This is the frame of a small steering servo; 3,000 a year. Datum: middle of the 41 x 20 mm footprint, z up from the servo's underside.

- Covers seal to it at z 4 and z 16.4, on 39 x 18 x 1.3 mm lips: theirs below, its own above. Each has four M2 screws at (±17.9, ±7.3).
- Motor: 15.96 mm across, axis (-11, 0), inserted from below, top at z 22.4. Two M1.4 screws enter its top, 5.6 mm off axis at 40° and 234°.
- Output bearing: 10 x 2.5 mm at (10.5, 0), top at z 17.7.
- Fixed 1.5 mm gear pins: (-12.92, 4.03) and (-6.99, -1.05), gears resting at z 23.9; (0.70, 0.17), resting at z 17.7, loaded with 490 N. The upper cover holds the top ends of all three.
- Circuit board: top at z 4, M1.6 screws at (12.6, ±5.8).
- Lead: 5.6 x 3 mm opening, +X end, z 8.2.
- Sheds 3.3 W outdoors. Tooling money is short.

The frame must hold five axes true, carry heat and stay light, so it is 6061-T6, milled from block and anodised, with its seats and threads masked. Milling needs no die. The pin holes and bearing seat are all cut from the deck side in one set-up, so re-clamping cannot shift them against each other.

The deck lies at z 17.7, and a boss rises from it to 23.9 round the motor. Its roof is 1.5 mm thick, which is also the short pins' grip. The boss is flatted to 16.7 mm, leaving 0.35 mm beside the bore, and is cut back at the end.

The long pin takes the largest load, so its hole is 4.1 mm deep. The deck is only 3.5 mm thick over the electronics bay, so a block under this pin reaches down to z 12.2.

Four cooling grooves run round the outside. They are 0.8 mm deep along the sides and motor end but 0.35 mm at the output end and at the corners, where the screws run.

The part in CadQuery (millimetres):

```python
"""Middle case."""

import cadquery as cq
from math import acos, atan2, cos, degrees, dist, radians, sin, tan

CASE_L, CASE_W, CASE_R = 41, 20, 2
SEAM_Z, SHOULDER_Z, DECK_Z, BOSS_Z = 4, 16.4, 17.7, 23.9
GROOVE_W, GROOVE_DEPTH, GROOVE_Z, GROOVE_PITCH, GROOVES = 1.1, 0.35, 6.5, 2.2, 4
SCOOP_DEPTH, SCOOP_R, SCOOP_L, SCOOP_END_L = 0.8, 8.5, 28, 6  # the grooves run deeper between the screw columns
SPIGOT_L, SPIGOT_W, SPIGOT_R = 39, 18, 1.5
SPIGOT_H = DECK_Z - SHOULDER_Z
SPIGOT_PLAY = 0.05
SEAL_SINK = 0.2
SEAL_GAP = 0.25
SEAL_ROOM = 0.8
SEAL_LEAD = 0.2
REBATE_H = SPIGOT_H + SPIGOT_PLAY
SCREW_X, SCREW_Y = 17.9, 7.3
BOSS_AT, BOSS_D, BOSS_W, BOSS_END_X = (-10.6, 0), 17.4, 16.7, -18.55
WINDOW_X, WINDOW_L, WINDOW_W = -20.1, 8.3, 6
LEAD_IN, EDGE = 0.3, 0.15
M2 = 2
M2_CORE = 1.6
M2_DEPTH = 5.4
M16 = 1.6
M16_DEPTH = 4
M14_CLEAR = 1.5
M14_SINK_D = 2.2
M14_SINK = 1
BAY_X, BAY_STEP_X, BAY_END_X, BAY_W, BAY_END_W, BAY_Z, BAY_R = -1.8, 10.6, 19.3, 16.6, 8.4, 14.2, 1.6
LEAD_ROOM_L, LEAD_ROOM_W = 4, 11  # for the strain relief's flange
PIN_BLOCK_X, PIN_BLOCK_Z = 2.6, 12.2  # the deck is thicker under the long pin
POST_X, POST_Y, POST_D = 12.6, 5.8, 3
REST_X, REST_Y, REST_D = -3, 6.4, 2  # they back the board against the thermal pad
PINION_HOLE_D, SHAFT_HOLE_D = 4.2, 8.6


class Teeth:
    """Involute spur teeth. shift is in modules."""

    def __init__(self, module, count, shift):
        self.module, self.count, self.shift = module, count, shift

    @property
    def pitch_d(self):
        return self.module * self.count


def centre_distance(pinion, wheel):
    """Of two shifted gears in mesh."""
    alpha = working = radians(PRESSURE_ANGLE)
    involute = tan(alpha) - alpha + 2 * tan(alpha) * (pinion.shift + wheel.shift) / (pinion.count + wheel.count)
    for _ in range(6):
        working -= (tan(working) - working - involute) / tan(working) ** 2
    return (pinion.pitch_d + wheel.pitch_d) / 2 * cos(alpha) / cos(working)


PRESSURE_ANGLE = 20
MOTOR_PINION, WHEEL_1 = Teeth(0.3, 10, 0.4), Teeth(0.3, 19, 0)  # the finest hob is module 0.3
PINION_1, WHEEL_2 = Teeth(0.3, 10, 0.4), Teeth(0.3, 42, -0.4)
PINION_2, WHEEL_3 = Teeth(0.3, 10, 0.5), Teeth(0.3, 41, 0)
PINION_3, OUTPUT_WHEEL = Teeth(0.4, 9, 0.4), Teeth(0.4, 40, -0.4)
MESHES = [(MOTOR_PINION, WHEEL_1), (PINION_1, WHEEL_2), (PINION_2, WHEEL_3), (PINION_3, OUTPUT_WHEEL)]
CENTRES = [centre_distance(pinion, wheel) for pinion, wheel in MESHES]


def polar(centre, radius, angle):
    return centre[0] + radius * cos(radians(angle)), centre[1] + radius * sin(radians(angle))


def bearing_to(a, b):
    return degrees(atan2(b[1] - a[1], b[0] - a[0]))


MOTOR_AT, OUTPUT_AT = (-11, 0), (10.5, 0)
GEAR_3_ANGLE, GEAR_2_ANGLE = 179, 189
GEAR_3_AT = polar(OUTPUT_AT, CENTRES[3], GEAR_3_ANGLE)
GEAR_2_AT = polar(GEAR_3_AT, CENTRES[2], GEAR_2_ANGLE)
SPAN = dist(MOTOR_AT, GEAR_2_AT)
GEAR_1_AT = polar(MOTOR_AT, CENTRES[0], bearing_to(MOTOR_AT, GEAR_2_AT) + degrees(acos((SPAN**2 + CENTRES[0]**2 - CENTRES[1]**2) / (2 * SPAN * CENTRES[0]))))
PIN_D = 1.5
LONG_PIN_Z = 13.6
BEARING_D = 10
BEARING_W = 2.5
PRESS = 0.01
RING_GRIP = 0.005
MOTOR_D = 16
MOTOR_TOP = 22.4
MOTOR_SCREW_R = 5.6
MOTOR_SCREW_ANGLES = (40, 234)
BOARD_T = 1
BOARD_Z = 3
LEAD_Z = 8.2
RELIEF_W = 5.6
RELIEF_H = 3
CORNERS = [(sx * SCREW_X, sy * SCREW_Y) for sx in (-1, 1) for sy in (-1, 1)]
POSTS = [(POST_X, sy * POST_Y) for sy in (-1, 1)]
RESTS = [(REST_X, sy * REST_Y) for sy in (-1, 1)]
MOTOR_SCREWS = [polar(MOTOR_AT, MOTOR_SCREW_R, angle) for angle in MOTOR_SCREW_ANGLES]


def level(z):
    return cq.Workplane("XY", origin=(0, 0, z))


def slab(length, width, r, z, height, taper=None):
    """A plate with rounded corners, standing on z."""
    outline = cq.Sketch().rect(length, width).vertices().fillet(r)
    return level(z).placeSketch(outline).extrude(height, taper=taper)


def bores(places, d, mouth, floor, lead=EDGE):
    """Bores from mouth to floor with their lead-in chamfers."""
    way = 1 if floor > mouth else -1
    one = (
        cq.Workplane("XZ")
        .polyline([(0, mouth), (d / 2 + lead, mouth), (d / 2, mouth + way * lead), (d / 2, floor), (0, floor)])
        .close()
        .revolve(360, (0, 0, 0), (0, 1, 0))
        .val()
    )
    return cq.Workplane("XY").pushPoints(places).eachpoint(lambda loc: one.moved(loc))


def spigot(z, height, grow=0.0, taper=None):
    """The register between two case parts, or the room round it."""
    return slab(SPIGOT_L + 2 * grow, SPIGOT_W + 2 * grow, SPIGOT_R + grow, z, height, taper)


def groove_root():
    """What a cooling groove leaves: it is shallow at the corners, and scooped along both sides and the motor end."""
    scoop_y = CASE_W / 2 + SCOOP_R - SCOOP_DEPTH
    sides = (
        level(0)
        .pushPoints([(0, -scoop_y), (0, scoop_y)])
        .slot2D(SCOOP_L + 2 * SCOOP_R, 2 * SCOOP_R)
        .extrude(GROOVE_W)
    )
    end = (
        level(0)
        .center(SCOOP_DEPTH - SCOOP_R - CASE_L / 2, 0)
        .slot2D(SCOOP_END_L + 2 * SCOOP_R, 2 * SCOOP_R, 90)
        .extrude(GROOVE_W)
    )
    root = slab(CASE_L - 2 * GROOVE_DEPTH, CASE_W - 2 * GROOVE_DEPTH, CASE_R - GROOVE_DEPTH, 0, GROOVE_W)
    return root.cut(sides).cut(end)


def motor_boss():
    """The motor boss: round, flatted at both sides, and cut back at the end so that the motor stands in a window."""
    height = BOSS_Z - DECK_Z
    flats = level(DECK_Z).center(BOSS_END_X + BOSS_D / 2, 0).rect(BOSS_D, BOSS_W).extrude(height)
    return level(DECK_Z).center(*BOSS_AT).circle(BOSS_D / 2).extrude(height).intersect(flats)


def bay(z, height, start=BAY_X):
    """The electronics bay under the deck."""
    wide = slab(BAY_STEP_X - start, BAY_W, BAY_R, z, height).translate(((start + BAY_STEP_X) / 2, 0, 0))
    narrow_end = BAY_END_X - BAY_R
    narrow = level(z).center((start + narrow_end) / 2, 0).rect(narrow_end - start, BAY_END_W).extrude(height)
    lead_room = slab(LEAD_ROOM_L, LEAD_ROOM_W, BAY_R, z, height).translate((BAY_END_X - LEAD_ROOM_L / 2, 0, 0))
    return wide.union(narrow).union(lead_room)


case = slab(CASE_L, CASE_W, CASE_R, SEAM_Z, SHOULDER_Z - SEAM_Z).faces("|Z").edges().chamfer(EDGE)

# Cooling grooves
groove = level(0).rect(CASE_L + 1, CASE_W + 1).extrude(GROOVE_W).cut(groove_root())
for k in range(GROOVES):
    case = case.cut(groove.translate((0, 0, GROOVE_Z + k * GROOVE_PITCH)))

# Raised deck, which locates the gear cover, and motor boss
seal_groove = slab(CASE_L, CASE_W, CASE_R, SHOULDER_Z, SEAL_ROOM).cut(spigot(SHOULDER_Z, SEAL_ROOM, -SEAL_SINK))
case = (
    case.union(spigot(SHOULDER_Z, SPIGOT_H).faces(">Z").edges().chamfer(EDGE))
    .cut(seal_groove)
    .union(motor_boss())
)

# Rebate for the bottom cover and its seal, board posts and electronics bay
posts = (
    level(BOARD_Z + BOARD_T)
    .pushPoints(POSTS)
    .circle(POST_D / 2)
    .pushPoints(RESTS)
    .circle(REST_D / 2)
    .extrude(REBATE_H)
)
case = (
    case.cut(spigot(SEAM_Z, SEAL_LEAD, SEAL_GAP + SEAL_LEAD, taper=45))
    .cut(spigot(SEAM_Z, SEAL_ROOM, SEAL_GAP))
    .cut(spigot(SEAM_Z, REBATE_H, SPIGOT_PLAY))
    .union(posts)
    .cut(bay(SEAM_Z, PIN_BLOCK_Z - SEAM_Z))
    .cut(bay(PIN_BLOCK_Z, BAY_Z - PIN_BLOCK_Z, PIN_BLOCK_X))
    .cut(bores(POSTS, M16, BOARD_Z + BOARD_T, BOARD_Z + BOARD_T + M16_DEPTH, EDGE / 2))
)

# Motor bore, pinion hole and sunk motor screws
case = case.cut(bores([MOTOR_AT], MOTOR_D, SEAM_Z + REBATE_H, MOTOR_TOP))
# The window's knife edges are trimmed to a land
case = case.cut(level(DECK_Z).center(WINDOW_X, 0).slot2D(WINDOW_L, WINDOW_W, 90).extrude(MOTOR_TOP - DECK_Z))
case = (
    case.copyWorkplane(level(BOSS_Z))
    .pushPoints([MOTOR_AT])
    .hole(PINION_HOLE_D, BOSS_Z - DECK_Z)
    .pushPoints(MOTOR_SCREWS)
    .cboreHole(M14_CLEAR, M14_SINK_D, M14_SINK, BOSS_Z - DECK_Z)
)

# Seats of the gear pins and the lower bearing
case = (
    case.cut(bores([GEAR_1_AT, GEAR_2_AT], PIN_D - PRESS, BOSS_Z, MOTOR_TOP, EDGE / 2))
    .cut(bores([GEAR_3_AT], PIN_D - PRESS, DECK_Z, LONG_PIN_Z, EDGE / 2))
    .cut(bores([OUTPUT_AT], BEARING_D - RING_GRIP, DECK_Z, DECK_Z - BEARING_W, LEAD_IN))
    .cut(level(BAY_Z).center(*OUTPUT_AT).circle(SHAFT_HOLE_D / 2).extrude(DECK_Z - BAY_Z))
)

# M2 through the corners, for the screws of both covers
case = (
    case.cut(bores(CORNERS, M2, DECK_Z, DECK_Z - M2_DEPTH))
    .cut(bores(CORNERS, M2, SEAM_Z + REBATE_H, SEAM_Z + REBATE_H + M2_DEPTH))
    .copyWorkplane(level(DECK_Z))
    .pushPoints(CORNERS)
    .hole(M2_CORE)
)

# Window for the lead
lead_window = (
    cq.Workplane("YZ", origin=(CASE_L / 2, 0, 0))
    .center(0, LEAD_Z)
    .slot2D(RELIEF_W, RELIEF_H)
    .extrude(BAY_END_X - CASE_L / 2 - 1)
)
result = case.cut(lead_window)
```
